This plate closes the last anode chamber of a bench electrolyzer and takes in 20 A from an M6 ring lug, whose cable pulls outward with 60 N. Seen from the cell side, from its centre, the lug's screw passes at (49.5, 27) mm, 7 mm bolt sleeves at (±33, 0), (±33, ±28.2) and (±14, ±39.2), a 3 mm locating pin at (−33, 14), and 5 mm manifolds at (±15, ±25), sealed behind by O-rings of 6 mm bore. An 81 × 94 mm frame's gaskets and a 46 × 31 mm contact mesh press on that side; behind, 0.35 mm film, 86.4 × 99.4 mm with 8.8 mm corner cuts and a 19 mm ear towards the lug, insulates it from the end plate, and 500 plates a year meet deionised water and oxygen, and hydrogen at up to 30 bar, at 20 to 60 °C.

Oxygen and the anode's potential attack carbon and stainless steel, so I use titanium grade 2. Every feature passes straight through, so the plate is laser-cut from 1 mm sheet and deburred, and its plain faces serve the gaskets and O-rings. Titanium's own oxide conducts poorly, so the contact areas carry 1 µm of platinum.

The tab is 17 mm wide, which leaves 1 mm of the film's ear on each side. It carries 20 / 17 = 1.2 A/mm². Beside the 6.5 mm lug hole 10.5 mm² remains, for 1.9 A/mm², and the cable's pull gives 60 / 10.5 = 5.7 MPa there. The thin tab bends easily sideways, so the cable needs support.

The body matches the frame, 81 × 94 mm. Its corners have 8 mm radii, which keep them about 0.9 mm inside the film's cut corners; square ones would stick out.

Sleeve holes of 7.4 mm and a pin hole of 3.4 mm give 0.2 mm of clearance all round. The manifold holes, 5 mm, stay inside the O-rings' bore.

The model, in CadQuery:

```python
"""Anode plate."""

import cadquery as cq

SIDE_BOLT_X, SIDE_BOLT_PITCH = 33, 28.2
END_BOLT_X, END_BOLT_Y = 14, 39.2
SLEEVE_HOLE = 7.4
PIN_AT = (-SIDE_BOLT_X, 14)
PIN_HOLE = 3.4
PACK_W, PACK_H, PACK_R, SHEET_T = 81, 94, 8, 1
TAB_W, TAB_Y, TAB_END, TAB_R, TAB_ROOT_R = 17, 27, 57.5, 2, 1.5
LUG_X, LUG_HOLE = 49.5, 6.5
ACTIVE_H = 34
LAND_W = 1.3
MANIFOLD_D, BOSS_D = 5, 7
SEAT_W = 3.2
PORT_X, PORT_Y = 15, ACTIVE_H / 2 + LAND_W + SEAT_W + BOSS_D / 2
SIDE_BOLTS = [(x, row * SIDE_BOLT_PITCH) for x in (-SIDE_BOLT_X, SIDE_BOLT_X) for row in (-1, 0, 1)]
END_BOLTS = [(x, y) for y in (END_BOLT_Y, -END_BOLT_Y) for x in (END_BOLT_X, -END_BOLT_X)]
BOLTS = SIDE_BOLTS + END_BOLTS
WATER, OXYGEN, HYDROGEN, DRAIN = (-PORT_X, -PORT_Y), (PORT_X, PORT_Y), (-PORT_X, PORT_Y), (PORT_X, -PORT_Y)
PORTS = [WATER, OXYGEN, HYDROGEN, DRAIN]


def pack_outline():
    return cq.Workplane("XY").rect(PACK_W, PACK_H).extrude(SHEET_T).edges("|Z").fillet(PACK_R)


def layer(blank, port_hole=MANIFOLD_D, pin_holes=(PIN_AT,)):
    """A layer of the pack, with its holes for sleeves, pin and manifolds."""
    for places, hole in ((BOLTS, SLEEVE_HOLE), (pin_holes, PIN_HOLE), (PORTS, port_hole)):
        if hole:
            blank = blank.faces(">Z").workplane(origin=(0, 0, 0)).pushPoints(places).hole(hole)
    return blank


tab_y = TAB_Y
port_hole = MANIFOLD_D

tab = cq.Workplane("XY").center(TAB_END / 2, tab_y).rect(TAB_END, TAB_W).extrude(SHEET_T)
tab_roots = cq.selectors.BoxSelector(
    (PACK_W / 2 - 1, tab_y - TAB_W / 2 - 1, -1),
    (PACK_W / 2 + 1, tab_y + TAB_W / 2 + 1, SHEET_T + 1),
)
blank = (
    pack_outline()
    .union(tab)
    .edges(tab_roots)
    .fillet(TAB_ROOT_R)
    .edges("|Z and >X")
    .fillet(TAB_R)
)
plate = (
    layer(blank, port_hole)
    .faces(">Z")
    .workplane(origin=(0, 0, 0))
    .pushPoints([(LUG_X, tab_y)])
    .hole(LUG_HOLE)
)

result = plate
```
